The top of a robot that carries racks from below: this plate takes the rack and passes its weight to two lifting rails. 300 a year; every kilogram is lifted with the load.

Datum: centre of the robot, front at -y.
- Room in plan: 520 × 780 mm, corners R100, less a welded edge strip 3 mm thick all round.
- Rails below, from x = ±72 to ±142 and y = -212 to 268. Their faces must seat in one plane.
- M5 threads in the rails at x = ±80 and ±97, y = 262; ±87, y = 130 and -47; ±100 and ±118, y = -172. The rails must be able to shift slightly before tightening.
- A 4 mm rubber mat covers the top; nothing may stand above it.
- A display unit 143 mm wide sits flush in the front edge and reaches to y = -299.5.
- Load 300 kg, at worst along both long edges. Stiffening ribs will be welded below.

Weight settles the material: 6.35 mm of 5052 aluminium comes to 6.3 kg, where steel would be 18.5 kg. This alloy also welds well to the strip and ribs.

The worst load puts 1.47 kN on each long edge, about 118 mm outside the rail. Over the rail's 480 mm length and the 5.85 mm left at the seat, that is about 63 MPa before any rib helps.

Welding warps the plate, so bare rails would twist when screwed down. After welding and straightening, both rail seats are milled 0.5 mm deep in one plane. They are 5 mm larger than the rails all round.

The outline is laser cut, with a notch 146 mm wide that leaves 1.5 mm round the display unit. Twelve 6 mm holes give M5 screws half a millimetre of shift. They are not countersunk, which would centre the screws; low heads lie within the mat's thickness instead.

The part in OpenSCAD (millimetres):

```openscad
// Deck plate. The welded deck is straightened to 0.4, and both rails' seats are then milled in one plane.

$fn = 256;
eps = 0.01;

SHEET = 3.04;
THICK = 6.35;
SIDES = [1, -1];  // right, then left

BODY_W = 520;
BODY_L = 780;
CORNER_R = 100;
END_Y = BODY_L / 2;
DECK_HOLE = 6;  // lets the rails shift slightly before the M5 screws are tightened
NOTCH_W = 146;
NOTCH_Y = -298;
NOTCH_R = 15;
DECK_SCREWS = [[80, 262], [97, 262], [87, 130], [87, -47], [100, -172], [118, -172]];
RAIL_X = 72;
RAIL_W = 69.85;
RAIL_ENDS = [-212, 268];
SEAT = 0.5;

RAIL_MIDDLES = [[RAIL_X + RAIL_W / 2, (RAIL_ENDS[0] + RAIL_ENDS[1]) / 2]];

// The children at the points on the right, then at their mirror images on the left.
module both(points) {
    for (side = SIDES, p = points)
        translate([side * p[0], p[1], 0])
            children();
}

module rounded_rectangle(w, l, r) {
    offset(r = r)
        square([w - 2 * r, l - 2 * r], center = true);
}

// The deck's outline with the notch for the display.
module deck_outline(inset) {
    difference() {
        rounded_rectangle(BODY_W - 2 * inset, BODY_L - 2 * inset, CORNER_R - inset);
        translate([0, -END_Y])
            rounded_rectangle(NOTCH_W, 2 * (END_Y + NOTCH_Y), NOTCH_R);
    }
}

// The plan of a seat in the deck's underside, about its middle
module rail_seat() {
    rounded_rectangle(RAIL_W + 10, RAIL_ENDS[1] - RAIL_ENDS[0] + 10, 10);
}

difference() {
    linear_extrude(THICK)
        deck_outline(SHEET);

    both(RAIL_MIDDLES)
        translate([0, 0, -eps])
            linear_extrude(SEAT + eps)
                rail_seat();

    both(DECK_SCREWS)
        translate([0, 0, -eps])
            cylinder(d = DECK_HOLE, h = THICK + 2 * eps);
}
```
